In a circuit breaker this piece is both latch and magnet keeper. It hangs from a pivot, in a moulded plastic hub 6 mm across and 7.15 long, 4.5 of it on one side of the magnet's middle and 2.65 on the other. From 4.2 to 27.2 below the pivot it faces the two legs of a U-shaped magnet, 16.4 over their outsides and 3 thick each. At 21 below the pivot, the 2 mm thick nose of a spring-loaded cradle presses down on it with up to 8.6 N and reaches 0.8 in. A 4° swing toward the magnet must free the nose. The latch has to release at the same force for years. 45,000 a year.

Two wishes collide: a latch edge should be hard, a magnet keeper soft. One low-carbon steel plate serves both if only its latch edge is case hardened and then ground.

The plate is 1.5 thick and as wide as the magnet, and reaches from 4 to 29.5 below the pivot, so it covers both legs. The nose enters a window 5 wide and 8 high, and rests on its lower edge at 21. Four degrees there is 1.47 of travel, nearly twice the bite. On 2 × 0.8 mm the nose presses with about 5 MPa.

Steel 8.5 high below the window and 9 above it still joins the two legs for the flux.

The top narrows to a neck that widens again from 3 to 4, a dovetail that the moulded hub can't slip off. All this is flat, so a compound die blanks it in one stroke.

The model, in FreeCAD:

```python
"""Armature. A flat plate. The cradle's nose rests on the ground edge of its window, and the plastic hub is moulded round its dovetailed neck."""

import FreeCAD as App
import Part
from FreeCAD import Vector

ROOT_R = 0.8
LATCH_Y = 29.5
TRIP_AT = (24.5, 50.5)
ARMATURE_L, ARMATURE_T, ARMATURE_TOP, ARMATURE_NECK, LATCH_WINDOW = 29.5, 1.5, -4, (3, 4, 1.8), (8, 5)
MAGNET_W = 16.4

LATCH_EDGE = LATCH_Y - TRIP_AT[1]
stock = 0

(height, width), (waist, head, top) = LATCH_WINDOW, ARMATURE_NECK
half = [(-ARMATURE_L, MAGNET_W / 2), (ARMATURE_TOP, MAGNET_W / 2), (ARMATURE_TOP, waist / 2), (top, head / 2)]
plan = [(y, -z) for y, z in half] + half[::-1]
points = [Vector(-ARMATURE_T / 2, y, z) for y, z in plan]
armature = Part.Face(Part.makePolygon(points + points[:1])).extrude(Vector(ARMATURE_T, 0, 0))

corners = [e for e in armature.Edges if e.BoundBox.XLength > ARMATURE_T / 2]
armature = armature.makeFillet(ROOT_R, corners)

window = Part.makeBox(ARMATURE_T, height - stock, width, Vector(-ARMATURE_T / 2, LATCH_EDGE + stock, -width / 2))
armature = armature.cut(window)

result = armature
Part.show(result)
```
